- Two of these keep a steel M22 x 1.5 adjusting screw from drifting in its threaded bore, yet let it be turned by hand with a 5 mm key.
- Each sits in a radial blind hole in the screw's side, 3 mm across, its floor 6.95 mm from the screw's axis.
- The bore's thread crests lie 10.2 mm from the same axis and must press into the pellet. The screw's own thread reaches 11 mm; nothing may stand beyond that.
- The pellet must stay in its hole while the screw is handled, and slide under the first thread as the screw is run in.
- Surroundings: oil and water-based coolant, 12,000 rpm.
- 6,000 a year.

Drag has to come from something that yields to steel crests without scoring them, so I use nylon, PA6. At 3.8 mm long the pellet's top stands 10.75 mm from the axis, about 0.55 mm into the crests of the bore, or a little more once the pellet is squeezed into its hole. I estimate 0.3 N m for the pair, easy on a key; a test at this length must confirm it.

A 4 mm pellet is too long: the rim of its flat top already reaches 11 mm, and squeezing it into its hole can lengthen it by a further 0.13 mm, past the screw's own thread. At 3.8 mm, and lengthened by as much, the rim reaches √(10.88² + 1.05²) = 10.93 mm. That leaves only 0.07 mm, so the pellet may be made up to 0.1 mm shorter, but no longer.

The diameter is 3.1 mm for a 3 mm hole, which holds it without glue. Pushing it in takes some 100 to 300 N, more than a thumb gives, so it needs a small press or light taps. A 0.5 mm chamfer leads it into the hole, and the same chamfer on the other end takes up most of the step at the first thread. With both ends alike, it can't be fitted the wrong way round.

It is turned from rod and parted off. A mould for a plain pin would not pay at 6,000 a year.

The model, in FreeCAD:

```python
"""Lock pellet. z = 0 is its foot, 6.95 mm from the screw's axis; +Z points outward."""

import FreeCAD as App
import Part
from FreeCAD import Vector

PELLET_D = 3.1
PELLET_L = 3.8  # +0/-0.1, keeps its rim within the screw's thread
PELLET_CHAMFER = 0.5  # leads it into its hole, and under the thread

pellet = Part.makeCylinder(PELLET_D / 2, PELLET_L)
rims = [e for e in pellet.Edges if isinstance(e.Curve, Part.Circle)]
pellet = pellet.makeChamfer(PELLET_CHAMFER, rims)

result = pellet
Part.show(result)
```
